A wire-mesh guard, 1920 mm high, closes the front of a machine between two posts. Its frame has a top and a bottom rail of 20 mm square tube, and needs upright members between them at both ends and in the middle. The mesh, 22 kg in all, lies on the frame's rear face. The end members stand flat against the posts, which have M6 threads at 285 and 985 mm above the guard's lower edge. Bolts pass through the members sideways, and people may lean on the guard. The frame is no more than 20 mm thick, so that it stays flush. Sixty members a year are needed, for a dry indoor hall.

The bolts run right through the end members, and tightening them would crush a thin tube. Solid 20 x 20 mm bar in S235 takes the clamping with no sleeve inside, at a cost of 5.9 kg a piece (20 x 20 x 1880 mm).

Its width matches the rails, so the frame is flush on both faces and the mesh lies flat on it for welding. Between the two rails 1920 - 2 x 20 = 1880 mm remain, which is the sawn length.

Two 6.6 mm holes cross the bar, 265 and 965 mm from its lower end, to meet the posts' threads. The middle member has the same holes and doesn't use them; one piece then serves all three places, and none can be mixed up at the welding table. An M6 x 30 bolt leaves 10 mm for the post's thread. The finished frame is painted.

CAD program (build123d, mm):

```python
"""Guard upright."""

from collections import namedtuple
from build123d import *

RIGHT = (1, 0, 0)
BACK = (0, 1, 0)
UP = (0, 0, 1)
GUARD_TUBE = dict(type="box", w=20, h=20, wall=2, r=3)
Thread = namedtuple("Thread", "flats head nut clear pitch")
M = {5: Thread(8, 3.5, 4.7, 5.5, 0.8), 6: Thread(10, 4, 5.2, 6.6, 1), 8: Thread(13, 5.3, 6.8, 9, 1.25), 10: Thread(16, 6.4, 8.4, 11, 1.5),
     12: Thread(18, 7.5, 10.8, 13.5, 1.75), 14: Thread(21, 8.8, 12.8, 15.5, 2), 16: Thread(24, 10, 14.8, 17.5, 2), 20: Thread(30, 12.5, 18, 22, 2.5), 24: Thread(36, 15, 21.5, 25, 3)}
GUARD_Z = (215, 2135)
GUARD_SCREW_Z = (500, 1200)
ACROSS = {"X": Plane.YZ, "Y": Plane.ZX, "Z": Plane.XY}
CUT = Mode.SUBTRACT


def at(x, y, z, up=UP, along=None):
    """A place, with the piece's z toward up and its x toward along."""
    return Location(Plane((x, y, z), x_dir=along or (BACK if abs(up[0]) > 0.99 else RIGHT), z_dir=up))


def flat(w, h):
    return dict(type="rect", w=w, h=h)


def profile(s, axis="X", start=0):
    """The sketch of a stock section, square to an axis."""
    with BuildSketch(ACROSS[axis].offset(start)) as sketch:
        if s["type"] in ("round", "tube"):
            Circle(s["d"] / 2)
            if "wall" in s:
                Circle(s["d"] / 2 - s["wall"], mode=CUT)
        elif s["type"] == "box":
            RectangleRounded(s["w"], s["h"], s["r"])
            RectangleRounded(s["w"] - 2 * s["wall"], s["h"] - 2 * s["wall"], s["r"] - s["wall"], mode=CUT)
        elif s["type"] == "channel":
            Rectangle(s["w"], s["h"], align=(Align.CENTER, Align.MIN))
            with Locations((0, s["wall"])):
                Rectangle(s["w"] - 2 * s["wall"], s["h"], align=(Align.CENTER, Align.MIN), mode=CUT)
        elif s["type"] == "angle":
            Rectangle(s["w"], s["h"], align=Align.MIN)
            with Locations((s["wall"], s["wall"])):
                Rectangle(s["w"], s["h"], align=Align.MIN, mode=CUT)
        else:
            Rectangle(s["w"], s["h"])
    return sketch.sketch


def boss(d, points, way, length, mode=Mode.ADD):
    with Locations(*[at(*point, way) for point in points]):
        Cylinder(d / 2, length, align=(Align.CENTER, Align.CENTER, Align.MIN), mode=mode)


def drill(d, points, way, depth):
    boss(d, points, way, depth, CUT)


size = GUARD_TUBE["w"]
with BuildPart() as p:
    extrude(profile(flat(size, size), "Z", size), GUARD_Z[1] - GUARD_Z[0] - 2 * size)
    drill(M[6].clear, [(-size / 2, 0, z - GUARD_Z[0]) for z in GUARD_SCREW_Z], RIGHT, size)

result = p.part
```
